The dust bin of our robot vacuum is a smoked polycarbonate tub with a hinged door at the back of its top. We need the fixed strip that closes the front of the top for good; 200,000 a year.

Measure rearward from the bin's front face and up from its rim. The bin is 211.4 wide and its front wall 2.3 thick. The door's hinge axis is at 23.6 and −1.7. Its 3 mm pins stand out of the door from 103.2 to 104.7 either side, lie in slots open at the top, and must not escape. The door's edge is rounded to 3.6 about that axis, and a 2.4 mm foam strip, 4 high, must seal on it.

A latch in a box, 21.8 wide outside and reaching back to 18.2, has a thumb pad 17 wide, from 3.6 to 9.6, which moves 3 rearward. The robot's lid closes at +2.0. Suction reaches 2,000 Pa.

The strip is welded to the tub, so it is moulded in the same polycarbonate, and the owner can see the dust through it too. It is 1.9 mm thick, just under the lid. Shallow recesses leave at least 1.3 mm; there suction bends it with at most 0.002 × 17.4²/2 = 0.3 N mm per millimetre of width, only 1.1 MPa.

Its rear edge stops 0.35 mm short of the furthest point that the door's rounded edge reaches. At both ends a narrow tab runs back over the hinge slots and shuts the pins in.

A rib 4.1 mm deep backs the foam, 1.6 mm from the door's edge, so the 2.4 mm foam is squeezed by a third. The rib is left out in the middle, where the latch's box does the same work. Two shallower ribs fit inside the front wall and place the strip for welding. The weld is ultrasonic, and between two flat faces it would be patchy and could leak. So the strip's underside has a pointed ridge to melt, 0.4 mm high and 0.5 wide, along the tub's walls and the latch's box. It stops 0.5 mm short of the hinge slots, and of the 9 mm notch in the front wall, where the latch's tongue slides only 0.2 mm below the strip and the ridge would jam it. Along the tub's walls it runs 1.5 mm in from the outer face, so that its corners stay on the tub's rounded rim.

The opening for the thumb pad is 17.4 × 9 mm. Its front and rear edges are the latch's two stops.

The part in build123d (millimetres):

```python
"""Bin top. y runs forward and z up: the bin's front face is at y = -2.4, its rim at z = 75."""

from build123d import *

THIN = 1.6
DRAFT = 0.6
THIN_COVE = 0.8
DECK_UNDER = 75
BIN_X = 105.7
BIN_Y = (-82.5, -2.4)
BIN_TOP = 76.9
DOOR_Y = -26
DOOR_Z = 73.3
BIN_LATCH_TRAVEL = 3
SEAL_Y = -20.8
SEAL_X = 103.2
SEAL_Z = (70.9, 74.9)


def outline(points, r=0):
    face = Face(Wire.make_polygon(points))
    face = face if face.normal_at().Z > 0 else Face(Wire.make_polygon(points[::-1]))
    return face.fillet_2d(r, face.vertices()) if r else face


def rect(x0, x1, y0, y1, r=0):
    return outline([(x0, y0), (x1, y0), (x1, y1), (x0, y1)], r)


def flat(shapes):
    return [face for shape in (shapes if isinstance(shapes, (list, tuple)) else [shapes]) for face in shape.faces()]


def both(shapes):
    """These outlines, and their mirror images on the left side."""
    return [*flat(shapes), *(face.mirror(Plane.YZ) for face in flat(shapes))]


def prism(face, z0, z1, lean=None, on=Plane.XY):
    """An extrusion that narrows from z0 toward z1 by the draft; up to 3 mm deep it needs none."""
    lean = (DRAFT if abs(z1 - z0) > 3.001 else 0) if lean is None else lean
    solid = Solid.extrude(face.translate((0, 0, z0)), (0, 0, z1 - z0))
    if lean:
        walls = [wall for wall in solid.faces() if abs(wall.normal_at().Z) < 0.01]
        solid = solid.draft(walls, Plane((0, 0, z0), z_dir=(0, 0, z1 - z0)), lean)
    return solid.moved(on.location)


def pad(shapes, z0, z1, lean=None, on=Plane.XY, mode=Mode.ADD):
    add([prism(face, z0, z1, lean, on) for face in flat(shapes)], mode=mode)


def pocket(shapes, z0, z1, lean=None, on=Plane.XY):
    pad(shapes, z0, z1, lean, on, Mode.SUBTRACT)


def corners(solid, inside):
    """A solid's sharp inside corners, or its outside ones."""
    sides = {}
    for face in solid.faces():
        for edge in face.edges():
            sides.setdefault(edge, []).append((face.normal_at(edge @ 0.5), edge % 0.5))
    turns = {edge: pair[0][0].cross(pair[1][0]).dot(pair[0][1]) for edge, pair in sides.items() if len(pair) == 2}
    return [edge for edge, turn in turns.items() if (-turn if inside else turn) > 0.35]


LATCH_BOX = (9.3, -19)
RIDGE, RIDGE_W, RIDGE_IN = 0.4, 0.5, 1.5  # height and width of the ridge that melts in the weld, and its way in from the tub's face


def ridge(at):
    """The section of the ridge, which points down from the strip's underside."""
    return outline([(at - RIDGE_W / 2, DECK_UNDER), (at + RIDGE_W / 2, DECK_UNDER), (at, DECK_UNDER - RIDGE)])

with BuildPart() as part:
    shape = rect(-BIN_X, BIN_X, -40, BIN_Y[1], 4) & (rect(-110, 110, DOOR_Y + BIN_TOP - DOOR_Z + 0.35, 0) + both(rect(SEAL_X + 0.3, 110, DOOR_Y - 1.9, 0)))
    pad(shape, DECK_UNDER, BIN_TOP)
    pad(both(rect(LATCH_BOX[0] + THIN + 0.5, SEAL_X, SEAL_Y, SEAL_Y + THIN)), DECK_UNDER, SEAL_Z[0])  # backs the hinge's seal
    pad(both(rect(20, 100, -6.2, -4.85)), DECK_UNDER, DECK_UNDER - 3)
    fillet([edge for edge in corners(part.part, True) if edge.length > 10 and SEAL_Y + 1 < edge.center().Y < -6], THIN_COVE)  # on the sides that nothing lies against
    pocket(both(rect(20, 53.5, -18, -6.5, 1)) + both(rect(65, 100, -18, -6.5, 1)), BIN_TOP, BIN_TOP - 0.5)
    pocket(rect(-17.5, 17.5, -19, -4.4, 1), BIN_TOP, BIN_TOP - 0.6)
    pocket(rect(-8.7, 8.7, -12 - BIN_LATCH_TRAVEL, -6, 1), BIN_TOP, DECK_UNDER)
    # the ridge runs over the tub's walls and the latch's box, but not over the hinge slots or the notch for the latch's tongue
    side, front = BIN_X - RIDGE_IN, BIN_Y[1] - RIDGE_IN
    box_x, box_y = LATCH_BOX[0] + THIN / 2, LATCH_BOX[1] - THIN / 2
    pad(both(ridge(side)), -front, -DOOR_Y - 2.15, 0, Plane.XZ)
    pad(both(ridge(box_x)), -front, -box_y, 0, Plane.XZ)
    pad(ridge(box_y), -box_x, box_x, 0, Plane.YZ)
    for way in (1, -1):
        pad(ridge(front), way * 5, way * side, 0, Plane.YZ)

result = part.part
```
